Inside the narrowing body of a small aircraft, two thin pushrods run aft from their servos into guide tubes. A deck is needed to carry the upright plate that holds those tubes.

Datum: wing leading edge on the centre line; y forward.

- Servo arms at y −156. They swing the rods up to 5 mm sideways, and the rods should not slant by more than 3° from this.
- Guide plate: 3 mm thick, standing on two tabs 7 mm wide at x ±10. The tubes start 5 mm ahead of it.
- A cross-beam screwed to the body lies beneath, from y −175 to −191. The next deck, 52 mm wide, ends on it at y −180.
- Inside width of the body: 74 mm at y −180, 49 mm at y −268.
- Rod force 11.5 N each. Joints are glued on the bench.
- 3,000 a year.

The slant limit fixes the length. Five millimetres of swing in 3° needs about 95 mm, so I set the guide plate at y −262. The tubes then start 101 mm behind the arms.

The deck is flat and lightly loaded, and its joints are glued. Laser-cut 3 mm birch plywood does this without tooling. It runs from y −180 to −268 and narrows from 52 to 36 mm, well inside the body, so it can be slid in with the plate already glued on.

Its front 11 mm lie on the cross-beam as the glue joint. Two slots of 7.2 x 3.2 mm take the tabs with 0.2 mm of play, and 4.4 mm of wood remains behind them. A 48 x 22 mm opening in the middle leaves about 10 mm of wood on each side.

The part in build123d (millimetres):

```python
"""Rear tray. Carries the guide former far enough aft that the rods can follow the swing of the servo arms."""

from build123d import *

STUB_Y = -218
GUIDE_Y = -262
PLY = 3
REAR_TRAY = [(18, GUIDE_Y - 6), (26, -180)]
LEG_W = 7
TAB_PLAY = 0.2
GUIDE_TAB_X = 10


def both_sides(half_outline):
    return [*half_outline, *((-x, y) for x, y in half_outline[::-1] if x)]


with BuildPart() as tray:
    with BuildSketch() as plan:
        Polygon(*both_sides(REAR_TRAY), align=None)
        fillet(plan.vertices(), 3)
        with Locations((-GUIDE_TAB_X, GUIDE_Y), (GUIDE_TAB_X, GUIDE_Y)):
            Rectangle(LEG_W + TAB_PLAY, PLY + TAB_PLAY, mode=Mode.SUBTRACT)
        with Locations((0, STUB_Y)):
            SlotOverall(48, 22, rotation=90, mode=Mode.SUBTRACT)
    extrude(amount=PLY)

result = tray.part
```
